The upper arm of a welding robot needs a straight member between two finished aluminium end flanges, whose 110 mm shoulders stand 403 mm apart. Each flange offers a spigot of 100.6 mm diameter and 40 mm length for bonding, and two 8 mm dowels, 10 mm long, must lock each bond 20 mm from the shoulder, at 45° to either side of one common line along the arm. The arm's drive puts up to 430 N m on the member in bending or in twist, the tool hangs up to 0.8 m beyond its far end, so that stiffness counts, wires run through the middle, and 1,500 are needed a year.

Stiffness at low mass asks for a thin wall at the largest diameter, and the flanges set that at 110 mm. I take extruded 6063-T6 tube with a 5 mm wall. At 430 N m it sees only 430,000 / 38,500 = 11 MPa where its ends are machined thinner, so bending stiffness rules, not strength.

An extruded bore is not true enough for a bond. Both ends are therefore machined 0.4 mm deeper a side, to 100.8 mm, which leaves 0.1 mm for epoxy all round. The seats are 41 mm deep, 1 mm more than the spigots, so that the flange's shoulder meets the tube's end first.

If the bond fails, the two dowels carry the twist: 430 / (2 × 0.05) = 4.3 kN each, or 149 MPa on the 3.6 mm of wall that their full diameter fills. Their holes are reamed to 7.98 mm, as only the press fit keeps them in. This is done in the bonding jig, through tube and spigot together, as holes reamed apart would not line up for a press fit; the program shows them as they are then. The tube is anodised.

CAD program (CadQuery, mm):

```python
"""Upper arm tube."""

import cadquery as cq

SHOULDER_OFFSET = 176
UPPER_ARM = 612
LARGE_PORT = SHOULDER_OFFSET - 83  # to the face of the branch
MEDIUM_PORT = 74
UPPER_D, UPPER_WALL = 110, 5
SHOULDER_FLARE = 30
UPPER_TAPER = 12
UPPER_SPIGOT = 40
TUBE_SKIM = 0.4  # machined off the extruded bore at both ends, a side, which is more than it scatters
TUBE_PIN = 8
TUBE_PIN_L = 10
TUBE_PIN_HOLE = TUBE_PIN - 0.02  # reamed under size, as the press fit alone keeps these pins in
UPPER_PINS = (-45, 45)
UPPER_TUBE = UPPER_ARM - LARGE_PORT - MEDIUM_PORT - SHOULDER_FLARE - UPPER_TAPER

d = UPPER_D
wall = UPPER_WALL
length = UPPER_TUBE
bonded = UPPER_SPIGOT
pins = UPPER_PINS

bore, seat, depth = d / 2 - wall, d / 2 - wall + TUBE_SKIM, bonded + 1
tube = (
    cq.Workplane("XZ")
    .polyline([(seat, 0), (d / 2, 0), (d / 2, length), (seat, length), (seat, length - depth), (bore, length - depth), (bore, depth), (seat, depth)])
    .close()
    .revolve(360, (0, 0), (0, 1))
)

pin_holes = (
    cq.Workplane("YZ", origin=(d / 2 - TUBE_PIN_L, 0, 0))
    .pushPoints([(0, bonded / 2), (0, length - bonded / 2)])
    .circle(TUBE_PIN_HOLE / 2)
    .extrude(TUBE_PIN_L + 1)
)
for a in pins:
    tube = tube.cut(pin_holes.rotate((0, 0, 0), (0, 0, 1), a))

result = tube
```
